A hose barb is fixed to the outlet of a gas valve so that it can be changed. This part holds it there. Datum: the valve's end face; outward is positive.

- The valve ends in a male M10 x 1 thread, running from the face back to about -7 mm. A 12 mm shoulder follows at -8.2 mm.
- The barb has a collar, 8.8 mm across and 2.3 mm thick, which lies on the face over an O-ring. The collar must be drawn down tight, metal to metal.
- Beyond the collar the barb is 6.2 mm thick, also over its ridges. The part goes on over them.
- The hose is pushed on up to this part.
- Pressure is at most 9 bar; the hose also gets tugged.
- It is tightened with a spanner, and sits in view in damp places.

This is a union nut, turned and tapped from 14 mm brass hexagon bar and chromed against the damp.

Its outer end is a flange 1.5 mm thick with a 6.5 mm hole. The barb's 6.2 mm ridges pass through, but the 8.8 mm collar doesn't. Behind the flange, the 9 mm core hole takes the collar and centres it.

The M10 x 1 thread is tapped 7 mm deep from the inner end. With the collar clamped, the nut reaches back to -6.2 mm, which gives about five and a half turns of thread. It still stands 2 mm short of the valve's shoulder, so all the tightening force goes into the collar.

Gas at 9 bar pushes the barb out with only about 25 N over the O-ring's 6 mm. Tightening and tugs on the hose are the larger loads. At 10 mm long, the nut offers a spanner enough flat.

CAD program (CadQuery, mm):

```python
"""Barb nut. z = 0 at its inner end, which lies 6.2 mm behind the valve's end face when the collar is clamped; z runs outward."""

from math import cos, radians, tan
import cadquery as cq

BARB_THREAD = (10, 1)  # valve and nut have room for five and a half turns, under 30 MPa in shear
CORE = {BARB_THREAD: 9}  # core holes
BREAK = 0.3
BARB_NUT_AF = 14
BARB_NUT_L = 10
BARB_NUT_FLANGE, BARB_NUT_HOLE, BARB_NUT_TAP = 1.5, 6.5, 7


def hexagon(flats, low, high, corners=None):
    """A length of hexagon bar with both ends chamfered at 30 degrees."""
    corners = corners or flats * 1.2
    drop = (corners - flats + BREAK) / 2 * tan(radians(30))
    envelope = (
        cq.Workplane("XZ")
        .moveTo(0, low)
        .lineTo((flats - BREAK) / 2, low)
        .lineTo(corners / 2, low + drop)
        .lineTo(corners / 2, high - drop)
        .lineTo((flats - BREAK) / 2, high)
        .lineTo(0, high)
        .close()
        .revolve(360, (0, 0), (0, 1))
    )
    return (
        cq.Workplane("XY", origin=(0, 0, low))
        .polygon(6, flats / cos(radians(30)))
        .extrude(high - low)
        .intersect(envelope)
    )


d, core, floor = BARB_THREAD[0], CORE[BARB_THREAD], BARB_NUT_L - BARB_NUT_FLANGE
nut = (
    hexagon(BARB_NUT_AF, 0, BARB_NUT_L)
    .cut(cq.Workplane("XY").circle(d / 2).extrude(BARB_NUT_TAP))
    .cut(cq.Workplane("XY").circle(core / 2).extrude(floor))
    .cut(cq.Workplane("XY").circle(BARB_NUT_HOLE / 2).extrude(BARB_NUT_L))
)

result = nut
```
